- Holds a battery mount on the outside of a lifting ram.
- It goes over an aluminium cover tube of Ø50. Datum: the Ø52 shoulder on which that tube stands.
- Two M4 button-head screws, 38 mm above the datum and at 45° and 135° round the axis, already hold the cover tube to the core inside it. They are to hold this part too.
- The mount's stainless band, 40 mm wide with a 2 mm wall, is joined to the outside from 13 to 43 mm above the datum, on the side away from the screws.
- The next part on the tube starts 282 mm above the datum.
- Load: battery and holder, about 1 kg, 80 mm from the axis; a 200 N knock on the pack.
- Wiped with disinfectant. 100 a year.

The band is stainless and cannot be welded to the aluminium cover tube. A separate stainless sleeve takes the weld and spreads the load, and the cover tube stays free of heat and extra holes.

It is a plain length of 304 tube, Ø53 with a 1.4 mm wall. The bore is therefore 50.2 mm, which slides over the Ø50 tube with little play. Stock tube of Ø53 has a 1.5 mm wall, and its 50.0 mm bore would not go over the cover tube, so 0.1 mm is bored off the wall all round. It is sawn, bored, drilled and tumbled, so that no sharp edge meets a hand.

At 65 mm high it reaches well past the band at both ends. A 200 N knock at 80 mm is 16 N m; over that height it presses the cover tube with about 250 N at each end, which the thin tube can take.

Two 4.5 mm holes let the existing M4 screws clamp sleeve and cover tube together. They also fix which way the battery points.

The part in build123d (millimetres):

```python
"""Battery sleeve."""

import math
from build123d import *

COVER_TUBE_FROM = 130
RADIAL_SCREW_Z = 168
RADIAL_SCREWS = (45, 135)
SLEEVE_D, SLEEVE_WALL, SLEEVE_HEIGHT = 53, 1.4, 65


def sin(degrees):
    return math.sin(math.radians(degrees))


def cos(degrees):
    return math.cos(math.radians(degrees))


def outline(points, plane=Plane.XY):
    with BuildSketch(plane) as sketch:
        with BuildLine():
            Polyline(*points, close=True)
        make_face()
    return sketch.sketch


def half_section(outside, inside=None):
    """Half of a turned piece about z, from rows of diameter and z that run the same way outside and inside."""
    inside = inside or [(0, outside[0][1]), (0, outside[-1][1])]
    return outline([(d / 2, z) for d, z in [*outside, *reversed(inside)]], Plane.XZ)


def ring(outer, inner, z0, z1):
    return half_section([(outer, z0), (outer, z1)], [(inner, z0), (inner, z1)])


def cross_hole(at, way, d, length=200):
    """Cuts a round hole, centred on a point, in the piece that is being built."""
    with Locations(Plane(at, z_dir=way)):
        Cylinder(d / 2, length, mode=Mode.SUBTRACT)


def tube(d, wall, z0, z1, notches=()):
    """A tube along z, notched (point, direction, diameter) to sit on others."""
    with BuildPart() as part:
        revolve(ring(d, d - 2 * wall, z0, z1), Axis.Z)
        for notch in notches:
            cross_hole(*notch)
    return part.part


def radial_holes(d, z, bearings=RADIAL_SCREWS):
    for bearing in bearings:
        way = Vector(cos(bearing), sin(bearing), 0)
        cross_hole(way * 20 + (0, 0, z), way, d, 20)


BATTERY_SLEEVE = (SLEEVE_D, SLEEVE_WALL, 0, SLEEVE_HEIGHT)
sizes = BATTERY_SLEEVE

with BuildPart() as part:
    add(tube(*sizes))
    radial_holes(4.5, RADIAL_SCREW_Z - COVER_TUBE_FROM)

result = part.part
```
